Wanted: the link that turns a toy button's downward stroke into a sideways push. Dimensions are from its pivot axis.
- Pivot: two open-topped seats, 2.8 mm wide, in 1.5 mm ABS walls 8 mm apart.
- Button: a hollow post, 11.2 mm outside, its axis 9.4 mm to one side. Inside is a cross groove 2.35 mm high and 6.7 mm wide, centred 4.1 mm above the pivot at rest and moving down 10 mm. The groove runs out through the post's wall on the pivot's side, which lets a pin in. The way in for the arm is a slit 3.7 mm wide, open below, that ends 1.4 mm above the groove's centre.
- Slider: to be pushed 8.4 mm away from the button through a window 3.2 mm long and 3.8 mm wide, between 6.5 and 9.9 mm below the pivot. The floor lies at 9.9 mm.
- The slider can be blocked in mid-stroke while a thumb presses 30 N.
- Greased plastic contacts, indoors; 400,000 a year.

The blocked slider sets the strength. With a 10 mm input arm and an 8.4 mm output arm, 30 N becomes 36 N at the tip. The output arm is worst 1.9 mm up from the tip's centre, at 2.2 × 3.2 mm: 36 × 1.9 × 6 / (3.2 × 2.2²) = 26 MPa, and an estimated 37 in the corner beside it. That is too near ABS's yield, so the crank is moulded in acetal, which also slides well in ABS seats.

The input arm is bent. With the button down, a straight arm would cross the post's wall about 3 mm above the pin, where there is no slit. The bend takes it underneath. Its inside corner is rounded R2, and the corner between the arms R1.2, because both carry the full push.

The 60° swing is split evenly about the vertical at the output. The round tip is trimmed to a 9.5 mm radius so that it clears the floor by 0.4 mm.

The model, in build123d:

```python
"""Bell crank, drawn on its side: the pivot axis is z, up is +y, and the button lies toward -x.

PIVOT_Z and CRANK_PIN_Z are heights above the underside of the floor, a plate PLATE_T thick.
"""

from math import asin, cos, degrees, sin
from build123d import *

WALL = 1.5
FIT = 0.2
LEAD_IN = 0.3
PLATE_T = 1.5
STROKE = 10
PIVOT_Z = 11.4
TRUNNION_D = 2.6
CRANK_T = 3.2
CRANK_HUB_D = 4.4
CRANK_IN, CRANK_OUT, CRANK_PIN_Z, CRANK_PIN_D, CRANK_PIN_L, CRANK_TIP_D = 10, 8.4, 15.5, 2.2, 6.4, 3
CRANK_KNEE, CRANK_KNEE_D = (-6.6, -2.2), 3.4
CRANK_KNEE_FILLET, CRANK_FORK_FILLET = 2, 1.2  # the inside corners carry a thumb's whole push when the slider is blocked
SLIDER_W = 7.4
CRADLE_V = SLIDER_W / 2 + 0.3 + WALL / 2
CRANK_RISE = asin((CRANK_PIN_Z - PIVOT_Z) / CRANK_IN)
CRANK_SWING = CRANK_RISE + asin((PIVOT_Z - CRANK_PIN_Z + STROKE) / CRANK_IN)
CRANK_PIN = (-CRANK_IN * cos(CRANK_RISE), CRANK_PIN_Z - PIVOT_Z)
CRANK_TIP = (-CRANK_OUT * sin(CRANK_SWING / 2), -CRANK_OUT * cos(CRANK_SWING / 2))
SIDES = {"left": 1, "right": -1}


def disc(at, radius):
    with BuildSketch() as sketch:
        with Locations(at):
            Circle(radius)
    return sketch.sketch


def link(start, start_d, end, end_d):
    """A tapered arm between two round ends."""
    start, end = Vector(start), Vector(end)
    lean = degrees(asin((start_d - end_d) / 2 / (end - start).length))
    left, right = ((end - start).normalized().rotate(Axis.Z, s * (90 - lean)) for s in SIDES.values())
    with BuildSketch() as arm:
        Polygon(start + right * start_d / 2, end + right * end_d / 2, end + left * end_d / 2, start + left * start_d / 2, align=None)
        add([disc(start, start_d / 2), disc(end, end_d / 2)])
    return arm.sketch


root = CRANK_HUB_D - 0.2
with BuildPart() as crank:
    with BuildSketch() as arms:
        add(link((0, 0), root, CRANK_KNEE, CRANK_KNEE_D))
        add(link(CRANK_KNEE, CRANK_KNEE_D, CRANK_PIN, CRANK_PIN_D - 0.1))
        add(link((0, 0), root, CRANK_TIP, CRANK_TIP_D / 2))
        # The tip's end is trimmed to swing clear of the plate
        with BuildSketch():
            add(disc(CRANK_TIP, CRANK_TIP_D / 2))
            Circle(PIVOT_Z - PLATE_T - 2 * FIT, mode=Mode.INTERSECT)
        for end, radius in ((CRANK_PIN, CRANK_KNEE_FILLET), (CRANK_TIP, CRANK_FORK_FILLET)):
            fillet(arms.vertices().sort_by_distance((Vector(CRANK_KNEE) + Vector(end)) / 3)[0], radius)
    extrude(amount=CRANK_T / 2, both=True)
    Cylinder(CRANK_HUB_D / 2, SLIDER_W + 0.4)
    for at, diameter, length in (((0, 0), TRUNNION_D, 2 * CRADLE_V + WALL), (CRANK_PIN, CRANK_PIN_D, CRANK_PIN_L)):
        with BuildPart() as pin:
            with Locations(at):
                Cylinder(diameter / 2, length)
            chamfer(pin.edges().filter_by(GeomType.CIRCLE), LEAD_IN)

result = crank.part
```
